Four of these pins in each mower, 240 a year, guide the sliding forks that tension its two rubber tracks.

- The pin stands square on a steel wall (z = 0). The wall is 10 mm thick in two places and 4 mm in the other two, with a 13.5 mm hole on the pin's axis. The wall's far side can be reached with a spanner.
- A fork plate, 12 mm thick, slides past between z = 1 and 13. Its slot is 25.4 mm wide, and the pin keeps it from moving up or down.
- A hydraulic cylinder passes over the pin's free end at z = 15. Nothing may touch it.
- Load: up to 8.5 kN up or down from the slot, at z = 7.
- Movement: 40 mm in all, slow and seldom, in mud and grit.
- One pin must serve both walls.

With 14 mm of length the pin covers the whole fork plate and still leaves 1 mm to the cylinder. There is no room for a bolt head on the free end, so the pin is tapped M12 right through and bolted from behind the wall. A longer or shorter bolt suits either wall, and the pin stays the same.

At 25 mm diameter it runs in the slot with 0.4 mm of play. The slot presses on it with 8,500 / (25 × 12) = 28 MPa. Grit will wear it all the same, so it is turned from quenched and tempered 42CrMo4 bar and zinc-plated.

A 1 mm chamfer on the free end leads the fork plate on. The foot has only 0.5 mm, to keep a broad seat. Friction under that seat carries the load first. Should it slip, the bolt comes to bear in its clearance hole, which is the joint's weak point.

CAD program (build123d, mm):

```python
"""Guide pin."""

from build123d import *

X, Y, Z = Vector(1, 0, 0), Vector(0, 1, 0), Vector(0, 0, 1)
LEAD_IN = 1
SLIDE_T = 12
SLIDE_PLAY = 1
SLIDE_INSET = SLIDE_PLAY + SLIDE_T
GUIDE_PIN = 25


def at(origin, axis=Z, across=None):
    """The place of a piece whose z lies along axis and whose x lies along across."""
    return Plane(Vector(origin), x_dir=across or (Y if abs(Vector(axis).X) > 0.9 else X), z_dir=axis).location


def bore(d, axis, *points, depth=30):
    """Holes through a wall, reaching half the depth to each side of the points."""
    with Locations(*[at(p, axis) for p in points]):
        Cylinder(d / 2, depth, mode=Mode.SUBTRACT)


def half_section(*corners):
    """Half the section of a turned piece, from corners (diameter, z) or (diameter, z, chamfer)."""
    plain, points = [Vector(c[0] / 2, 0, c[1]) for c in corners], []
    for k, (corner, p) in enumerate(zip(corners, plain)):
        neighbours = plain[k - 1], plain[(k + 1) % len(plain)]
        points += [p + (n - p).normalized() * corner[2] for n in neighbours] if len(corner) > 2 else [p]
    return Face(Wire.make_polygon(points))


def guide_pin_blank():
    """z = 0 lies on the wall; the free end points to +z."""
    length = SLIDE_INSET + SLIDE_PLAY
    with BuildPart() as part:
        revolve(half_section((0, 0), (GUIDE_PIN, 0, 0.5), (GUIDE_PIN, length, LEAD_IN), (0, length)), Axis.Z)
    return part.part


with BuildPart() as part:
    add(guide_pin_blank())
    bore(12, Z, (0, 0, 0), depth=60)

result = part.part
```
